- Keeps the outer ring of a ball bearing in its housing, so that a robot's drive shaft can't wander lengthwise.
- Datum: the housing's machined face, 152 mm across. The bearing, 95 mm outside, lies flush with it.
- A gear hub, 68 mm across, turns through the middle. Behind it, 11 mm from the datum, begins a toothed rim 116 mm across.
- This part comes in together with the gear, already threaded over the hub, and is fastened afterwards from the gear's side.
- Three motor shaft ends surround it, 84 mm from the axis, at 53.5, 180 and 306.5 degrees; stay within 76 mm of the axis. Round each, a 36 mm pocket cuts into the machined face.
- Load: friction, handling and, when the shaft points up, its weight with the gear, about 7 kg or 70 N. The gears are spur gears and add no thrust.
- Greased space; 500 a year.

A light axial load needs no more than a flat ring of 3 mm S235, laser cut and blackened. Its 87 mm bore covers the bearing's outer ring by 4 mm all round and leaves 9.5 mm to the turning hub.

Access decides the rest. The gear is already in front when the ring is fastened, so the screws must lie outside its 58 mm tip radius. Three M6 holes on a 134 mm circle put the 10 mm heads at 62 mm and beyond, where a key passes the teeth. With the 3 mm sheet the heads end 9 mm above the face, still 2 mm short of the gear's plane.

The outside is 148 mm, which leaves 3.7 mm of metal beyond each hole and stays on the machined face, save where it overhangs the three pockets by up to 8 mm. The screws, at 15, 135 and 255 degrees, stand well clear of these.

The part in OpenSCAD (millimetres):

```openscad
// Hub keeper.

$fn = 192;

clear = 6.6;  // M6

SHEET = 3;

// holds the bearing that locates the drive shaft
bore = 87;
outside = 148;
screw_circle = 134;
screw_count = 3;
screw_start = 15;

eps = 0.01;


// Spots on a bolt circle; they straddle the x axis unless a start angle is given.
module ring(circle, count, start = undef) {
    first = is_undef(start) ? 180 / count : start;
    for (k = [0 : count - 1])
        rotate(first + k * 360 / count)
            translate([circle / 2, 0, 0])
                children();
}

module through(thickness, d) {
    translate([0, 0, -eps])
        cylinder(h = thickness + 2 * eps, d = d);
}

module keeper() {
    difference() {
        cylinder(h = SHEET, d = outside);
        through(SHEET, bore);
        ring(screw_circle, screw_count, screw_start)
            through(SHEET, clear);
    }
}

keeper();
```
